Where a cart's plastic roof dips toward the windshield, its steel rails run well below it. A post on each rail has to carry the roof's front fixing. Measure square to the rail's top face, which slopes at 31°.

- The rail is 25 mm wide, with thin walls; the post is welded on.
- The roof's underside is 76.8 mm above the rail.
- Between post and roof lie a 1.5 mm washer and a rubber pad, 4 mm thick when squeezed.
- An M8 x 30 screw comes from above through a 1.5 mm washer, a spacer sleeve (12 outside, 13 long) and the lower washer.
- Load: 300 N sideways at the roof, from a hand pulling on its edge.
- 80 a year, outdoors.

From 76.8 mm I take 4 for the pad and 1.5 for the washer, so the post is 71.3 mm long.

A round bar, 16 mm across, suits both ends. At the top it backs the washer fully under the 12 mm sleeve, and it has 4 mm of wall round an M8 thread. At the foot it leaves 4.5 mm of rail on each side for the weld. A hand's 300 N, acting 79 mm up, gives 300 x 79 / 402 mm³ = 59 MPa, so mild steel will do.

The screw passes 16 mm of washers and sleeve and reaches 14 mm into the post. The thread is 18 deep, so it clamps before it bottoms. The post is sawn and tapped, then coated with the welded canopy, its thread masked.

CAD program (FreeCAD, mm):

```python
"""Brow post. Z = 0 is its top, under the washer; its foot stands on the rail at Z = -71.3.
BROW_HEIGHT runs from the rail's middle to the upper face of the 5 mm roof."""

import FreeCAD as App
import Part
from FreeCAD import Vector

ROOF_WALL = 5
ROOF_TUBE = 25
SLEEVE_D = 16
PAD_T = 4
ROOF_WASHER_T = 1.5
BROW_THREAD = 18
BROW_HEIGHT = 94.3


def rod(d, z0, z1):
    """A cylinder along Z."""
    return Part.makeCylinder(d / 2, z1 - z0, Vector(0, 0, z0))


def drill(shape, d, depth):
    """A hole down -Z."""
    return shape.cut(rod(d, -depth, 1))


PITCH = {3: 0.5, 4: 0.7, 5: 0.8, 6: 1, 8: 1.25, 10: 1.5, 12: 1.75, 16: 2}
TAP_DRILL = {4: 3.3, 5: 4.2, 8: 6.8, 10: 8.5, 12: 10.2}


def tapped(shape, d, depth):
    """Blind threads, drilled three pitches deeper."""
    shape = drill(shape, d, depth)
    return drill(shape, TAP_DRILL[d], depth + 3 * PITCH[d])


def make_brow_post():
    p = rod(SLEEVE_D, ROOF_TUBE / 2 + ROOF_WALL + PAD_T + ROOF_WASHER_T - BROW_HEIGHT, 0)
    return tapped(p, 8, BROW_THREAD)


result = make_brow_post()
Part.show(result)
```
